A bellows in a gas-charged dampener carries a stem that needs a straight path and an upper stop. This fixed piece provides both, hanging from the roof of a PP dome. Measure downward from the roof, in mm.

- Roof socket: 20 across and 9 deep, on the dampener's axis. The joint must be permanent.
- Stem: 13.8 diameter. Its top is at 25 at rest, and it travels 6 up and 6 down.
- The bellows' end face is at 73 at rest and may rise to 67.
- Around it, the bellows' inside diameter is 70.
- Stop load: 2.0 kN upward if the gas charge is lost.
- Gas must be able to leave and enter the space above the stem.
- Air at 4.1 bar, or 2 bar at 100 °C.
- One for each of 500 dampeners a year.

PP is chosen because the dome is PP, and the two can be spin welded. A peg of 20 x 8 mm enters the 9 mm deep socket, and the 25 mm shoulder behind it rests on the roof, so the stop load does not hang on the weld.

The body is 67 mm long. Its 14 mm bore gives the stem 0.2 mm of play and ends 19 mm below the roof. The stem's tip, 25 mm down at rest, therefore stops after 6 mm. The bellows' end reaches the guide's lower face at the same moment. Together the two contacts offer about 450 mm², so 2.0 kN comes to 4.5 MPa.

Two 4 mm cross holes, 22 mm below the roof, let gas in and out above the stem. Near the top of the travel the stem covers them, and the gas then passes through the play. The part is turned, then cross-drilled.

The part in OpenSCAD (millimetres):

```openscad
// Guide. z = 0 is its lower face, 67 mm below the roof, and z rises toward the roof.
// BOWL_FLOOR, DOME_ROOF, STEM_Z and GUIDE_Z are heights in the dampener, not in this part.

$fn = 96;

BOWL_FLOOR = 32;
DOME_ROOF = 129;
BELLOWS_END = 18;
SWING = 6;
STEM_D = 14;
STEM_L = 48;
GUIDE_D = 25;
PEG_D = 20;
PEG_L = 8;
VENT_D = 4;
STEM_Z = BOWL_FLOOR + SWING + BELLOWS_END;
GUIDE_Z = STEM_Z + SWING;
GUIDE_L = DOME_ROOF - GUIDE_Z;
VENT_Z = STEM_L - 3;
eps = 0.01;

difference() {
    union() {
        cylinder(d = GUIDE_D, h = GUIDE_L);
        cylinder(d = PEG_D, h = GUIDE_L + PEG_L);
    }
    translate([0, 0, -eps])
        cylinder(d = STEM_D, h = STEM_L + eps);
    // vents the room over the stem
    translate([0, 0, VENT_Z])
        rotate([0, 90, 0])
            cylinder(d = VENT_D, h = GUIDE_D + 2 * eps, center = true);
}
```
